The camera of a drone hangs in front of its battery bay, from a plate on the bay's roof. Distances are forward from the roof's front edge and to each side of the middle.

- Roof: M4 screws at ±30, 9 mm and 31 mm behind the edge.
- Between roof and body there are 13 mm of height. Hexagonal spacers stand at ±50 and reach in to ±46.
- Camera: hangs below, on four M3 screws of 52 × 28 mm, centred 93 mm ahead.
- Two upright ribs, 2.5 mm thick, are glued underneath at ±37. Each has two tabs 12 mm long that come up through the plate, centred 21 and 85 mm ahead.
- Someone may lean on it with 100 N, above the camera.
- The maker cuts and mills metal but makes no laminates. 300 a year.

All the interfaces lie in one plane, so the part is a flat blank, cut by laser from 2.5 mm 6061-T6, deburred and anodised.

The spacers limit the width on the roof. I take 84 mm, which leaves 4 mm to each and still keeps metal outside the ribs' slots. Ahead of the camera the plate widens to 96 mm.

The hand decides the thickness. At the roof's edge 100 N × 93 mm on 87.5 mm³ is 106 MPa, against 276 at yield, so the plate holds without help. Alone, with its windows and slots, it would sag about 3.9 mm, though, and the ribs are there to keep the camera still. Their slots are 0.1 mm clear all round, so the tabs locate the ribs while the glue sets.

Four triangular windows between roof and camera save weight and leave a cross. The worst section there sees about 94 MPa. The plate also has six small slots and two M4 clearance holes near its tip.

The part in CadQuery (millimetres):

```python
"""Nose plate. Forward is -y, the roof's front edge lies at y = -127, and the underside is at z = 0."""

import cadquery as cq

M3_CLEAR = 3.4
M4_CLEAR = 4.5


def pair(x, y):
    return [(x, y), (-x, y)]


def four(x, y):
    return [(x, y), (-x, y), (-x, -y), (x, -y)]


NOSE_T, NOSE_HALF, NOSE_Y, NOSE_TIP, NOSE_SCREWS = 2.5, 42, (-88, -257), 48, pair(30, -118) + pair(30, -96)
GUSSET_X = 37
GUSSET_TABS = (-148, -212)
TAB_L = 12
PAN_Y = -220
GIMBAL_SCREWS = four(26, 14)

rear, front = NOSE_Y
half = [(NOSE_HALF, rear), (NOSE_HALF, front + 30), (NOSE_TIP, front + 12), (NOSE_TIP - 8, front), (8, front + 4), (8, front + 7)]
plate = (
    cq.Workplane("XY")
    .polyline([(-x, y) for x, y in half] + half[::-1])
    .close()
    .extrude(NOSE_T)
    .edges("|Z")
    .filter(lambda e: abs(e.Center().x) > 10)
    .fillet(4)
)

# four windows leave a cross
window = cq.Workplane("XY").polyline([(4, 0), (19, -15), (19, 15)]).close().extrude(NOSE_T)
for turn in (0, 90, 180, 270):
    plate = plate.cut(window.rotate((0, 0, 0), (0, 0, 1), turn).translate((0, -186, 0)))

plate = (
    plate
    .pushPoints([(0, PAN_Y), (0, PAN_Y - 15)])
    .slot2D(16, 5)
    .cutBlind(NOSE_T)
    .pushPoints(pair(27, -178) + pair(27, -194))
    .slot2D(8, 3.5)
    .cutBlind(NOSE_T)
    .pushPoints([p for y in GUSSET_TABS for p in pair(GUSSET_X, y)])
    .rect(NOSE_T + 0.2, TAB_L + 0.2)
    .cutBlind(NOSE_T)
)
for places, d in ((NOSE_SCREWS + pair(NOSE_TIP - 7, front + 11), M4_CLEAR), ([(x, y + PAN_Y) for x, y in GIMBAL_SCREWS], M3_CLEAR)):
    plate = plate.pushPoints(places).circle(d / 2).cutBlind(NOSE_T)

result = plate
```
